On a short circuit, each pole of a breaker must trip at once, somewhere between 350 and 650 A. The fixed half of its magnet is wanted; a hinged armature is the other half.
- The current runs once through an upright copper strap, 2 mm thick, lying between 1.2 and 8.5 mm to one side of the pole's centre. The part is joined to the strap's rear face, which is the datum.
- The armature is a steel channel 20 mm high, open toward the strap, with inner faces 26 mm apart. At rest its legs end 4.2 mm in front of the datum. They then swing up to 1.8 mm behind it, and must not rub.
- A bimetal 24.4 mm wide, with its near face 5.5 mm in front of the datum, must stay free.
- The case wall is 5.2 mm behind the datum.
- Yearly need: 9,000, three a breaker.

The magnet has a single turn, the strap itself, so its air gaps must be small. The core is a steel channel round the strap, 24.4 mm wide. That leaves 0.8 mm on each side inside the armature's 26 mm. At 500 A the pull is ½ × 500² × 4π × 10⁻⁷ × 20 / 1.6, or about 2 N. The trip current has to be proved by test.

The core is 20 mm high, like the armature, so the whole height works. Its legs stand 4 mm in front of the datum: 0.2 mm short of the resting armature, and 1.5 mm clear of the bimetal. They lie beside the armature's path, so the gap stays at 0.8 mm for the first 2.6 mm as it moves in. From there, 1.6 mm in front of the datum, the core's outer corners round away with a radius of 3.6 mm: the gap grows to about 2 mm at the end of the swing, and the pull falls below the 2 N worked out above.

Galvanised DX51D, 2 mm thick, is magnetic and comes already protected. At 9,000 a year a progressive die pierces, bends and parts it. The 3 mm hole in the back takes the die's pilot.

The model, in FreeCAD:

```python
"""Magnet core."""

import FreeCAD as App
import Part
from FreeCAD import Vector

LEG_W = 11
LEG_X = 6.7
CORE_T = 2
CORE_W = 2 * LEG_X + LEG_W
CORE_L = 20


def upright_edges(shape, y):
    """The two corner edges along z at the given y."""
    return [e for e in shape.Edges
            if e.BoundBox.ZLength > CORE_L / 2 and abs(e.CenterOfMass.y - y) < 1e-4]


r = 1.6  # inside bend radius
x = CORE_W / 2
inner = x - CORE_T
points = [(-x, 4), (-x, -CORE_T), (x, -CORE_T), (x, 4),
          (inner, 4), (inner, 0), (-inner, 0), (-inner, 4)]
section = Part.makePolygon([Vector(u, v, 0) for u, v in points + points[:1]])
core = Part.Face(section).extrude(Vector(0, 0, CORE_L))
core = core.makeFillet(r + CORE_T, upright_edges(core, -CORE_T))
core = core.makeFillet(r, upright_edges(core, 0))

hole = Part.makeCylinder(3 / 2, CORE_T + 2, Vector(0, -CORE_T - 1, CORE_L / 2), Vector(0, 1, 0))

result = core.cut(hole)
Part.show(result)
```
